- Keeps dropped parts off the screw of a linear slide, 600 a year. Nothing can hold it between its ends, since the carriage passes on both sides.
- Datum: module underside z = 0, centre plane y = 0, far end of the base x = 0.
- End plate: from x = -2 to 0, up to z = 75.5.
- Far support: a block from x = 1 to 20, 64 wide, top at z = 71.5, with M4 screws coming through at y = ±26.25, z = 67. Up to x = 6 it is stepped down to z = 62.5 for their heads. It can slide along x until the cover is screwed on, and is tightened to the base after that.
- Drive end: a plate face at x = 1496, with M3 screws at y = ±26.25, z = 70.
- Carriage below: z = 66 within y = ±16.5, 60.5 from y = 22 to 33, 64.5 from 37 to 47.5, and 61.5 beyond 50.5.
- Four pads on the carriage, at y = ±27.5 with tops at z = 62, may catch the cover, but it must hang clear of them.
- Carriage wings rise to z = 79 outside y = ±57.5.
- Load: its own weight, and now and then a hand.

With support only at the ends, stiffness for weight decides. A 6063-T6 extrusion gives a 3 mm crown, sloping shoulders and two ribs in one piece.

The ribs are 8.5 wide and run down to z = 63, into the carriage's two valleys. They stiffen the span and give the end screws metal to bite in. They also face the pads with 1 mm of gap. Clamped at both ends, the cover sags about 0.4 mm. Merely resting, it would sag five times that and lie on the pads.

At 110 wide it leaves 2.5 mm to each wing. The lips end at z = 64.5, 3 mm above the table's edge, so 2 mm is left when the pads carry the cover.

After sawing, the ribs are cut back over the first 19.5 mm, as far as x = 20, to z = 71.5. What is left of the ribs' roots then rests on the far support, and the ribs' end faces meet its back. Both ends are tapped and the whole is anodised.

CAD program (build123d, mm):

```python
"""Top cover."""

import math
from build123d import *

STROKE = 1300
LENGTH = STROKE + 243
BOX_DEPTH = 45
END_T = 2
BASE_L = LENGTH - BOX_DEPTH - END_T
PITCH = {3: 0.5, 4: 0.7, 5: 0.8, 6: 1}
THREAD_DEPTH = 12  # blind threads
DRILL_POINT = 140
COVER_W, COVER_FLAT, COVER_TOP, COVER_LIP_Z = 110, 80, 75.5, 64.5
COVER_SLOPE, COVER_R = 25, 3
GROOVE_Y, GROOVE_DEPTH = (21, 31.5), 2
COVER_T, COVER_LIP_T = 3, 2.5
RIB_Y = sum(GROOVE_Y) / 2
RIB_T, RIB_Z, RIB_ROOT_W, RIB_ROOT_Z = 8.5, 63, 15, 70.5  # two ribs stiffen the span
COVER_GAP = 0.5  # to the end plate
COVER_HOLES = [(s * RIB_Y, 67) for s in (1, -1)]  # the cover is screwed from its ends, with M4 at the far one
DRIVE_COVER_HOLES = [(s * RIB_Y, 70) for s in (1, -1)]  # M3 at the drive end, set higher so that screw and driver pass over the drive belt beyond the plate
FAR_X, FAR_T = 1, 19
FAR_TOP = 71.5
AHEAD = (1, 0, 0)
BACK = (-1, 0, 0)
UP = (0, 0, 1)


def facing(at, way):
    """The place at a point whose z points the given way; its x points up, or along the slide."""
    return Location(Plane(origin=at, z_dir=way, x_dir=UP if way[0] else AHEAD))


def both_sides(half):
    """The whole of an outline that is given from the centre plane round to the centre plane."""
    return half + [(-y, z) for y, z in half[::-1] if y]


def corners(sketch, points):
    """The sketch's vertices at these points and at their mirror images."""
    return [v for v in sketch.vertices() if any(math.dist((abs(v.X), v.Y), p) < 0.001 for p in points)]


def drill_depth(d, thread):
    return thread + 3 * PITCH[d]


def point_length(d):
    return d / 2 / math.tan(math.radians(DRILL_POINT / 2))


def tapped(d, thread):
    """The room of a blind tapped hole under z = 0: thread, core hole and drill point."""
    core, deep = d - PITCH[d], drill_depth(d, thread)
    with BuildPart() as hole:
        with BuildSketch(Plane.XZ):
            Polygon((0, 0), (0, -deep - point_length(core)), (core / 2, -deep), (core / 2, -thread), (d / 2, -thread), (d / 2, 0), align=None)
        revolve(axis=Axis.Z)
    return hole.part


def cover_section():
    """The top cover as extruded: a flat crown with two grooves, a rib under each, and sloping shoulders."""
    slope = math.radians(COVER_SLOPE)
    side, flat, under = COVER_W / 2, COVER_FLAT / 2, COVER_TOP - COVER_T
    knee = (side, COVER_TOP - (side - flat) * math.tan(slope))
    inner_flat = flat - COVER_T * math.tan(slope / 2)
    inner_knee = (side - COVER_LIP_T, under - (side - COVER_LIP_T - inner_flat) * math.tan(slope))
    root, taper = RIB_ROOT_W / 2, under - RIB_ROOT_Z
    rib_tips = [(RIB_Y - RIB_T / 2, RIB_Z), (RIB_Y + RIB_T / 2, RIB_Z)]
    with BuildSketch() as section:
        Polygon(*both_sides([(0, under), (RIB_Y - root - taper, under), (RIB_Y - root, RIB_ROOT_Z), (RIB_Y - RIB_T / 2, RIB_ROOT_Z), *rib_tips,
                             (RIB_Y + RIB_T / 2, RIB_ROOT_Z), (RIB_Y + root, RIB_ROOT_Z), (RIB_Y + root + taper, under), (inner_flat, under), inner_knee,
                             (side - COVER_LIP_T, COVER_LIP_Z), (side, COVER_LIP_Z), knee, (flat, COVER_TOP), (0, COVER_TOP)]), align=None)
        fillet(corners(section, [knee]), COVER_R)
        fillet(corners(section, rib_tips), COVER_R / 3)
        with Locations((RIB_Y, COVER_TOP), (-RIB_Y, COVER_TOP)):
            Rectangle(GROOVE_Y[1] - GROOVE_Y[0], 2 * GROOVE_DEPTH, mode=Mode.SUBTRACT)
    return section.sketch


with BuildPart() as cover:
    extrude(Plane.YZ.offset(COVER_GAP) * cover_section(), amount=BASE_L - COVER_GAP, dir=AHEAD)
    with Locations((0, 0, FAR_TOP)):  # the ribs are cut back to rest on the far support
        Box(FAR_X + FAR_T, COVER_FLAT, FAR_TOP - RIB_Z, align=(Align.MIN, Align.CENTER, Align.MAX), mode=Mode.SUBTRACT)
    with Locations(*[facing((FAR_X + FAR_T, y, z), BACK) for y, z in COVER_HOLES]):
        add(tapped(4, THREAD_DEPTH), mode=Mode.SUBTRACT)
    with Locations(*[facing((BASE_L, y, z), AHEAD) for y, z in DRIVE_COVER_HOLES]):
        add(tapped(3, THREAD_DEPTH), mode=Mode.SUBTRACT)

result = cover.part
```
